Design the housing along the top of a quadcopter's dome, 100 a year, that holds its outside instruments in rain and lets warm air out. In mm from the body's axis on the upper plate, y aft: the dome is a 2 mm shell of 268 outer radius centred at z −181, open beneath over 76 × 300, with 2.9 mm tapping screws through it along its radii at (±48,±110). A satellite receiver, 68 across and 14 high, sits at y −107 on a 0.8 seal, with M3 screws 22 to each side and its lead 22 aft; a 19 mm button stands on the axis and a 12 mm beacon at y 128. A forward camera, 36 × 34 × 18 plus a lens 30 across and 12 long, has its axis at z 33, M3 screws 12 to each side and its lead in the middle of its back, and needs a clear view ahead of the dome.

The instruments need flat seats above a curved dome, and one hollow box gives them all: 114 mm wide, 2 mm thick, its underside cut to the dome's sphere. Such a shape, with a well, bosses and drains inside, would need a complicated mould, so it is sintered from nylon and painted.

The receiver sits in a 69 mm well, 13.3 mm deep, which leaves its top 1.5 mm proud for a clear sky. Rain collects there, so a 3 mm drain runs from the well's bottom through each side. The well's floor is closed except for screws and lead, which the seal surrounds.

The nose overhangs the dome to 248 mm ahead. A 60 mm wide notch under it puts the camera on a bulkhead with a roof over its lens. Nine upright slots in the tail let warm air out behind, away from rain in forward flight. Four 9 mm bosses follow the dome's radii, so the tapping screws go in square to the shell.

CAD program (build123d, mm):

```python
"""Spine. Origin on the body's axis, on the upper plate."""

import math
from build123d import *

CLEAR = {2.5: 2.9, 3: 3.4, 4: 4.5, 5: 5.5}
LEAD_IN = 0.5
PLATE_T = 3
DECK_HIGH = 433  # underside of the upper plate
ROOF_Z = DECK_HIGH + PLATE_T
BOSS_D = 9
DRAIN_D = 3
DOME_R = 190
DOME_TOP = 523
DOME_T = 2
DOME_SKIRT = 8
DOME_RISE = DOME_TOP - ROOF_Z - DOME_SKIRT
DOME_BALL = (DOME_R**2 + DOME_RISE**2) / (2 * DOME_RISE)
DOME_CENTRE = DOME_TOP - DOME_BALL - ROOF_Z
SPINE_W, SPINE_TOP, SPINE_T = 114, 525, 2
NOSE_Y, NOSE_Z, CREASE_Y = -248, 493, -186
TAIL_CREASE, TAIL_Y, TAIL_Z = 155, 196, 480
NOTCH_W, NOTCH_Z, BULKHEAD_Y = 60, 490, -203
SPINE_SCREWS = [(sx * 48, y) for y in (-110, 110) for sx in (1, -1)]
NOSE_CAMERA_Z = 469
GNSS_Y, GNSS_D, GNSS_H, GNSS_PROUD = -107, 68, 14, 1.5
BUTTON_D, BEACON_D, BEACON_Y = 19, 12, 128
GNSS_SCREWS, NOSE_CAMERA_SCREWS, LEAD_HOLE = [(22, 0), (-22, 0)], [(12, 0), (-12, 0)], 8
GNSS_HOLES = {CLEAR[3]: GNSS_SCREWS, LEAD_HOLE: [(0, 22)]}
SEAL_GAP = 0.8
WELL_DEPTH = GNSS_H - GNSS_PROUD + SEAL_GAP  # the receiver's well drains through both sides of the spine
TAIL_VENTS, TAIL_VENT, TAIL_VENT_PITCH = 9, (5, 26), 10  # warm air leaves by the tail
DOWN = (Align.CENTER, Align.CENTER, Align.MAX)


def round_bar(at, way, d, length):
    return Solid.make_cylinder(d / 2, length, Plane(at, z_dir=way))


def drill(at, way, d, depth, lead=0.0):
    """A hole from a point on a face, with a 45 degree lead-in."""
    add(round_bar(at, way, d, depth), mode=Mode.SUBTRACT)
    if lead:
        add(Solid.make_cone(d / 2 + lead, d / 2, lead, Plane(at, z_dir=way)), mode=Mode.SUBTRACT)


def outline(corners):
    """A face from corners (x, y) or (x, y, radius)."""
    with BuildSketch() as sketch:
        with BuildLine():
            Polyline(*[c[:2] for c in corners], close=True)
        make_face()
        for c in corners:
            if len(c) > 2:
                fillet(sketch.vertices().sort_by_distance((*c[:2], 0))[0], c[2])
    face = sketch.face()
    return face if face.normal_at().Z > 0 else -face


def spine_screw(x, y, inset):
    """Where the dome's radius through (x, y) of its outer skin lies, inset from that skin; and that radius's direction."""
    way = Vector(x, y, math.sqrt(DOME_BALL**2 - x * x - y * y)).normalized()
    return Vector(0, 0, DOME_CENTRE) + way * (DOME_BALL - inset), way


top, nose, tail, t = SPINE_TOP - ROOF_Z, NOSE_Z - ROOF_Z, TAIL_Z - ROOF_Z, SPINE_T
drain = (-SPINE_W / 2, GNSS_Y, top - WELL_DEPTH + DRAIN_D / 2 - 0.3)
cup = (GNSS_D / 2 + 0.5 + t, WELL_DEPTH + t)
with BuildPart() as spine:
    extrude(Plane.YZ * outline([(NOSE_Y, DOME_T), (TAIL_Y, DOME_T), (TAIL_Y, tail), (TAIL_CREASE, top), (CREASE_Y, top), (NOSE_Y, nose)]),
            amount=SPINE_W / 2, both=True)
    fillet([e for e in spine.edges() if e.center().Z > DOME_T + 1], 1.5)
    with BuildPart(mode=Mode.SUBTRACT):
        extrude(Plane.YZ * outline([(NOSE_Y + t, DOME_T + t), (TAIL_Y - t, DOME_T + t), (TAIL_Y - t, tail - 0.8), (TAIL_CREASE - 0.9, top - t),
                                    (CREASE_Y + 0.5, top - t), (NOSE_Y + t, nose - 1.2)]),
                amount=SPINE_W / 2 - t, both=True)
        with Locations((0, BULKHEAD_Y + 3, 0)):
            Box(NOTCH_W + 2 * t, 60, NOTCH_Z - ROOF_Z + t, align=(Align.CENTER, Align.MAX, Align.MIN), mode=Mode.SUBTRACT)
        with Locations((0, GNSS_Y, top)):
            Cylinder(*cup, align=DOWN, mode=Mode.SUBTRACT)
        add(round_bar(drain, (1, 0, 0), DRAIN_D + 3, SPINE_W), mode=Mode.SUBTRACT)
        for x, y in SPINE_SCREWS:
            add(round_bar(*spine_screw(x, y, 2), BOSS_D, 40), mode=Mode.SUBTRACT)
    with BuildPart(mode=Mode.SUBTRACT):
        with Locations((0, 0, DOME_CENTRE)):
            Sphere(DOME_BALL, rotation=(0, 90, 0))
        with Locations((0, GNSS_Y, top)):  # the well's closed floor dips into the dome's hatch
            Cylinder(*cup, align=DOWN, mode=Mode.SUBTRACT)
    with Locations((0, BULKHEAD_Y, 0)):
        Box(NOTCH_W, 60, NOTCH_Z - ROOF_Z, align=(Align.CENTER, Align.MAX, Align.MIN), mode=Mode.SUBTRACT)
    drill((0, GNSS_Y, top), (0, 0, -1), GNSS_D + 1, WELL_DEPTH, LEAD_IN)
    for s in (1, -1):
        drill((s * drain[0], *drain[1:]), (s, 0, 0), DRAIN_D, (SPINE_W - GNSS_D) / 2 + 2)
    with BuildSketch(Plane.XZ.offset(-TAIL_Y)):
        with Locations((0, tail / 2)), GridLocations(TAIL_VENT_PITCH, 1, TAIL_VENTS, 1):
            SlotOverall(*TAIL_VENT[::-1], rotation=90)
    extrude(amount=t, mode=Mode.SUBTRACT)
    drill((0, 0, top), (0, 0, -1), BUTTON_D + 0.6, 5)
    drill((0, BEACON_Y, top), (0, 0, -1), BEACON_D + 0.6, 5)
    for d, places in GNSS_HOLES.items():
        for x, y in places:
            drill((x, GNSS_Y + y, top), (0, 0, -1), d, WELL_DEPTH + t)
    for (x, z), d in zip([*NOSE_CAMERA_SCREWS, (0, 0)], (CLEAR[3], CLEAR[3], LEAD_HOLE)):
        drill((x, BULKHEAD_Y, NOSE_CAMERA_Z - ROOF_Z + z), (0, 1, 0), d, 4)
    for x, y in SPINE_SCREWS:
        drill(*spine_screw(x, y, 1), 2.3, 10.5)

result = spine.part
```
